- One of two supports, 280 mm apart, that hold a cantilevered tray on a round hand rail.
- Datum: the rail's centre, outward and up positive. The rail is steel, 25 mm across.
- The tray's inner rim is a 20 mm steel tube from 6.3 to 26.3 outward, its underside 9.4 up. It touches the rail.
- The tray's steel panel, 1.5 thick, starts there, with its underside 12.4 up, and runs outward to 491.
- The same 20 mm tube, 1.5 in the wall, frames the panel on all four sides, out to 511, and is welded at the corners.
- The joint is permanent.
- Loads, downward for each support: 100 N at 511 outward, from someone leaning on the tray's edge, and with it 46 N at 259, from the tray and its gear.
- Out in the rain. 120 a year.

The load is a pure cantilever, so the steel goes where the moment is: an upright plate, 2 mm S235, 30 mm deep under the rim and tapering to 8 mm at 220 mm out.

Its upper edge steps up by 3 mm behind the rim, to touch both rim and panel for welding. A 12.5 mm radius hugs about a third of the rail's girth, which places the plate and gives a long weld.

The worst section is at the rail's side, where 28 mm of depth is left: (100 × 498 + 46 × 246) / 261 mm³ = 234 MPa, against 235. That leaves out the rim's own weld to the rail, which helps. Without that help there is no margin, so the joint needs a load test, and heavier loads need a thicker plate.

Farther out the plate relies on the tray's frame. At 150 mm it is 17 mm deep, and alone it would see (100 × 361 + 46 × 109) / 97 mm³ = 424 MPa. But the tray has a side rim for each support, of 580 mm³, which can carry the whole moment back to the inner rim at (100 × 485 + 46 × 233) / 580 mm³ = 102 MPa at most. The inner rim can't pass it on to the plate in torsion, though: the two meet over 13 mm at most, or 56 mm³, which would see (100 × 485 + 46 × 233) / 56 mm³ = 1057 MPa. Nor can the 1.5 mm panel be counted on for it, so as drawn the tray hangs on the rim's own weld to the rail, which has no sum here.

So the supports must move out under the side rims, 500 mm apart, with the plate's upper edge level at 9.4 all the way out, and be welded along those rims. At 150 mm, plate and side rim together then see (100 × 361 + 46 × 109) / 620 mm³ = 66 MPa. The section at the rail's side stays at 234 MPa, and still needs its load test.

It is a flat laser part with no folds, tumbled to take off the burr.

The model, in CadQuery:

```python
"""Tray bracket. About the hand rail, x outward: it cradles the rail and reaches under the rim and the panel."""

import math
import cadquery as cq

SHEET = 2
HANDRAIL_D = 25
HANDRAIL_Y = 116
HANDRAIL_Z = 1032
TRAY_TUBE = 20
TRAY_R = 3
TRAY_SEAT = math.radians(37)  # where the rim's corner lies on the hand rail, from its top
TRAY_BACK = HANDRAIL_Y + (HANDRAIL_D / 2 + TRAY_R) * math.sin(TRAY_SEAT) - TRAY_R
TRAY_Z = HANDRAIL_Z + (HANDRAIL_D / 2 + TRAY_R) * math.cos(TRAY_SEAT) - TRAY_R
BRACKET_L = 220
BRACKET_DEPTH = 30

rim, top = TRAY_BACK - HANDRAIL_Y + TRAY_TUBE, TRAY_Z - HANDRAIL_Z
bracket = (
    cq.Workplane("XY")
    .polyline([
        (0, top - BRACKET_DEPTH),
        (rim, top - BRACKET_DEPTH),
        (BRACKET_L, top - 5),
        (BRACKET_L, top + TRAY_R),
        (rim + 1, top + TRAY_R),
        (rim + 1, top),
        (HANDRAIL_D / 2 + 2, top),
        (0, top - 2 - HANDRAIL_D / 2),
    ])
    .close()
    .extrude(SHEET)
    .cut(cq.Workplane("XY").circle(HANDRAIL_D / 2).extrude(SHEET))
)

result = bracket
```
